The tall hood on a robot's arm is open at the bottom, and its front would rattle. Give it a hold on each side, near the front.

The arm's flat rim has an M5 thread 88 mm from the centre line. The hood's inner face is 103 mm from the centre line, and an M4 screw comes through it from outside, level with that thread and 14 mm above the rim. Once the hood is on, nobody can reach inside. The lift's moving carriage comes out to 64 mm from the centre line at this spot. The only loads are vibration and someone pulling at the hood. Dry, hidden, 600 a year.

This is a small angle: a foot on the rim and an upright against the hood. I cut it from 2 mm DC01 by laser, bend it once and zinc-plate it.

It is 20 mm wide with both legs 24 mm long. The foot's 5.5 mm hole lies 15 mm in from the hood's face, over the rim's thread. The foot ends 79 mm from the centre line, so the carriage passes with 15 mm to spare.

The hood's screw needs a thread that holds itself, because no hand or spanner gets inside. The upright has a 5.4 mm hole for a pressed-in M4 nut, 14 mm above the rim. The nut's lower edge is then about 10 mm up and the M5 screw's head ends at 7, so they don't meet.

The shape is symmetrical, and one part serves both sides.

CAD program (CadQuery, mm):

```python
"""Hood lug. Holds the hood's front down on the rim."""

import cadquery as cq

CLEAR = {3: 3.4, 4: 4.5, 5: 5.5, 6: 6.6, 8: 9, 10: 11}
OUTER_W = 105
HOOD_T = 2
HOOD_ROW_Z = [14, 117, 254, 391, 528]
LUG_Y = 88
LUG_W = 20
LUG_H = 24
LUG_FOOT = 24
LUG_T = 2
LID_W = OUTER_W - HOOD_T
CLINCH_HOLE = {4: 5.4, 5: 6.4, 6: 8.7}


def pierce(d, plane, points, reach):
    """Round holes square to a plane, `reach` to both sides of it."""
    return cq.Workplane(plane).pushPoints(points).circle(d / 2).extrude(reach, both=True)


def sheet_angle(wide, high):
    """An angle whose upright's outer face lies on y = 0."""
    return (
        cq.Workplane("YZ")
        .polyline([(-LUG_FOOT, 0), (0, 0), (0, high), (-LUG_T, high), (-LUG_T, LUG_T), (-LUG_FOOT, LUG_T)])
        .close()
        .extrude(wide / 2, both=True)
        .edges("|X")
        .edges(cq.selectors.NearestToPointSelector((0, 0, 0)))
        .fillet(2 * LUG_T)
        .edges("|X")
        .edges(cq.selectors.NearestToPointSelector((0, -LUG_T, LUG_T)))
        .fillet(LUG_T)
    )


lug = (
    sheet_angle(LUG_W, LUG_H)
    .cut(pierce(CLINCH_HOLE[4], "XZ", [(0, HOOD_ROW_Z[0])], 2 * LUG_T))
    .cut(pierce(CLEAR[5], "XY", [(0, LUG_Y - LID_W)], 2 * LUG_T))
)

result = lug
```
